This container catches the debris in a pool robot: 3.5 kg wet, with sand down to 0.2 mm held back from 13 m³/h of chlorinated water. It hangs in a deck opening of 249.6 × 99.6 mm with 14.8 mm corners; from the centre of that opening and the top of its curb, the intake pipe, 186 × 30 outside, ends 141 mm down and 19 mm toward the front, the hull's fittings begin 175 mm down, but guide ribs at both ends and the rear rise to 140 mm down and stand about 2 mm inside the opening's edges, and the lid closes 24 mm up, its foam float only 6 mm up from 15 to 55 mm toward the front. A cover plugs its mouth and hooks into both end walls with barbs 16 mm wide, 19 mm below the rim, and a rubber flap, screwed down at three points 80 mm apart, shuts the inlet when the flow stops. Owners lift it out by hand; 50,000 a year.

I mould the frame in PP, which stands chlorine and knocks, directly onto four panels of 0.18 mm polyester mesh. That saves gluing and leaves no edge for sand to creep past. The windows add up to about 49,000 mm², so water passes at 0.07 m/s and leaves don't clog the mesh at once.

The basket hangs by a flange on the curb, where suction pulls it tight. A step in its floor stands 2.1 mm over the intake pipe, with a slot of 180 × 24 mm. A bare gap there lets sand escape: even one of 0.6 mm is three times as wide as the finest sand and comes to about 250 mm² all round, 6% of the slot, so it misses the 0.2 mm. I therefore mould a lip of TPE on under the step round the slot, 0.6 mm thick and reaching 3 mm down, in a grade of 40 Shore A that bonds to PP. The lip leans inward over the pipe's wall, so it bends by 0.9 mm against the end of the pipe, and the water inside presses it on. It lands about 1.5 mm inside the pipe's outer edge, so it still meets the pipe when the basket sits 0.8 mm to one side in its opening. In a gap of 0.6 mm it couldn't fold, and would hold the basket off its curb. Three posts beside it take the flap's screws.

The body is 248 × 98 mm and reaches 172 mm below the curb, for about 3.4 litres. Walls are 2.4 mm and taper for the mould. A lip 40 mm wide at each end gives the fingers a hold, and a window in each end wall takes the cover's barb.

The part in build123d (millimetres):

```python
"""Basket. It hangs by its flange on the deck's curb, where the suction holds it tight; a lip at each end lifts it.
Drawn in the robot's coordinates: the centre of the deck's opening, at the top of its curb, lies at (0, 93, 203.6), and the front is toward -Y."""

import math
from build123d import *

WALL = 3
DRAFT = 0.7  # degrees
SLOPE = math.tan(math.radians(DRAFT))
SIDES = (1, -1)
UP = (0, 0, 1)
DOWN = (0, 0, -1)
PILOT = {2.2: 1.75, 2.9: 2.3, 3.5: 2.8, 4.2: 3.35}  # cored holes for thread-forming screws
THROAT_Y, THROAT, THROAT_TOP = 74, (180, 24), 62.5
STRIP_SCREWS = (-80, 0, 80)
BASKET, BASKET_Y, BASKET_Z, BASKET_TOP, BASKET_WALL, BASKET_R = (248, 98), 93, 32, 206, 2.4, 14
CHIMNEY_TOP, FLAP_ROW = THROAT_TOP + 2.1 + BASKET_WALL, 55
SEAL_H, SEAL_T, SEAL_FOOT, SEAL_LEAN = 3, 0.6, 3.2, 36  # the foot's outer edge lies so far outside the slot; the lean is in degrees
CURB_Z, BASKET_FLANGE, BASKET_LIP = BASKET_TOP - BASKET_WALL, 3.2, (8, 8, 40)
MESH_Z, MESH_T, MESH_LONG, MESH_SHORT = 72, 0.5, (208, 124), (64, 100)
LATCH_CATCH = 19
LATCH_WINDOW = (16, 10)


def outline(points, plane=Plane.XY, corners=()):
    """A polygon on a plane; corners lists (index, radius)."""
    face = Face(Wire.make_polygon(points))
    for index, radius in corners:
        face = face.fillet_2d(radius, [face.vertices().sort_by_distance(points[index])[0]])
    return plane * (face if face.normal_at().Z > 0 else -face)


def facing(at, way, x_dir=None):
    return Plane(at, x_dir or ((0, 1, 0) if abs(way[0]) > 0.9 else (1, 0, 0)), way)


def front_view(y):
    """X and Z as they are, on a plane that looks toward the front."""
    return Plane.XZ.offset(-y)


def cone(at, way, d, length, draft=DRAFT):
    """A round shape, d across at its foot, that narrows along way."""
    if not draft:
        return Solid.make_cylinder(d / 2, length, facing(at, way))
    return Solid.make_cone(d / 2, d / 2 - length * math.tan(math.radians(draft)), length, facing(at, way))


def block(at, way, size, length, radius=0, draft=DRAFT):
    """A rectangular shape, centred at its foot, that narrows along way."""
    face = Face.make_rect(*size)
    face = facing(at, way) * (face.fillet_2d(radius, face.vertices()) if radius else face)
    return Solid.extrude_taper(face, Vector(way) * length, draft) if draft else Solid.extrude(face, Vector(way) * length)


def boss(*sizes, **more):
    add(cone(*sizes, **more))


def bore(*sizes, **more):
    add(cone(*sizes, **more), mode=Mode.SUBTRACT)


def pad(*sizes, **more):
    add(block(*sizes, **more))


def pocket(*sizes, **more):
    add(block(*sizes, **more), mode=Mode.SUBTRACT)


def pilot(at, way, screw, depth):
    bore(at, way, PILOT[screw] + 0.1, depth, draft=0.55)


def basket_body(wall=0):
    return block((0, BASKET_Y, BASKET_TOP + bool(wall)), DOWN, [v - 2 * wall for v in BASKET], BASKET_TOP + bool(wall) - BASKET_Z - wall, radius=BASKET_R - wall)


def mesh_places():
    """Each wall's inner face at the middle of its mesh panel, with Z pointing outward, and the panel's size."""
    places = []
    for angle, half, size in ((0, BASKET[1] / 2, MESH_LONG), (180, BASKET[1] / 2, MESH_LONG), (90, BASKET[0] / 2, MESH_SHORT), (270, BASKET[0] / 2, MESH_SHORT)):
        z = MESH_Z + size[1] / 2
        lean = SLOPE * (BASKET_TOP + 1 - z) + BASKET_WALL
        places.append((Pos(0, BASKET_Y, z) * Rot(0, 0, angle) * Pos(0, lean - half, 0) * Rot(90 + DRAFT, 0, 0), size))
    return places


def chimney(wall):
    """The step in the basket's floor that stands over the intake throat; with wall, the room under it."""
    return block((0, 60, BASKET_Z - 1), UP, (208 - 2 * wall, 70 - 2 * wall), CHIMNEY_TOP - wall - BASKET_Z + 1, radius=6 - wall)


def seal(wall=0):
    """The sealing lip under the step, filled, with its foot sunk 1 into the step; with wall, the room inside it."""
    lean, wires = math.radians(SEAL_LEAN), []
    for z in (1, -SEAL_H):
        grow = SEAL_FOOT + z * math.tan(lean) - wall / math.cos(lean)
        face = Face.make_rect(*[v + 2 * grow for v in THROAT])
        wires.append(Pos(0, THROAT_Y, CHIMNEY_TOP - BASKET_WALL + z) * face.fillet_2d(3 + grow, face.vertices()).outer_wire())
    return Solid.make_loft(wires, ruled=True)


def mesh_panel(size):
    """Woven polyester, 180 micron."""
    with BuildPart() as part:
        with BuildSketch():
            RectangleRounded(*size, 3)
        extrude(amount=MESH_T)
    return part.part


x, z = BASKET[0] / 2 + BASKET_FLANGE, BASKET_TOP + BASKET_LIP[1]
lip = [(x - BASKET_WALL, BASKET_TOP - 1), (x, BASKET_TOP - 1), (x, BASKET_TOP), (x + 0.2, z), (x + BASKET_LIP[0], z), (x + BASKET_LIP[0] - 0.2, z + BASKET_WALL), (x + 0.2 - BASKET_WALL, z + BASKET_WALL)]
with BuildPart() as part:
    add(basket_body())
    pad((0, BASKET_Y, CURB_Z), UP, [v + 2 * BASKET_FLANGE for v in BASKET], BASKET_WALL, radius=BASKET_R + BASKET_FLANGE, draft=0)
    with Locations((0, BASKET_Y, 0)):
        with PolarLocations(0, 2):
            add(Solid.extrude(outline(lip, front_view(-30)), (0, 60, 0)) & block((x, 0, CURB_Z), UP, (40, BASKET_LIP[2]), 20))
    add([basket_body(BASKET_WALL) - chimney(0), chimney(BASKET_WALL)], mode=Mode.SUBTRACT)
    pocket((0, THROAT_Y, CHIMNEY_TOP), DOWN, THROAT, WALL, radius=3, draft=0)
    # The sealing lip is TPE, moulded on, and drawn free: the intake pipe's end bends it by 0.9
    add(seal() - seal(SEAL_T))
    with Locations([(x, FLAP_ROW, CHIMNEY_TOP) for x in STRIP_SCREWS]):
        boss((0, 0, -1), DOWN, 6.6, 11.5)
        pilot((0, 0, 0), DOWN, 2.9, 10.3)
    for s in SIDES:  # the cover's latches catch here
        wide, high = LATCH_WINDOW
        pocket((s * (BASKET[0] / 2 - WALL - 1), BASKET_Y, BASKET_TOP - LATCH_CATCH + 0.1 - high / 2), (s, 0, 0), (wide + 0.6, high), WALL + 1, draft=0)
    for place, (width, height) in mesh_places():
        across_count = round(width / 45)
        pitch = (width - 6) / across_count, (height - 6) / 2
        with Locations(place):
            add(mesh_panel((width, height)), mode=Mode.SUBTRACT)
            with GridLocations(*pitch, across_count, 2):
                pocket((0, 0, WALL), DOWN, (pitch[0] - 4, pitch[1] - 4), WALL + 0.3, radius=2, draft=3)

result = part.part
```
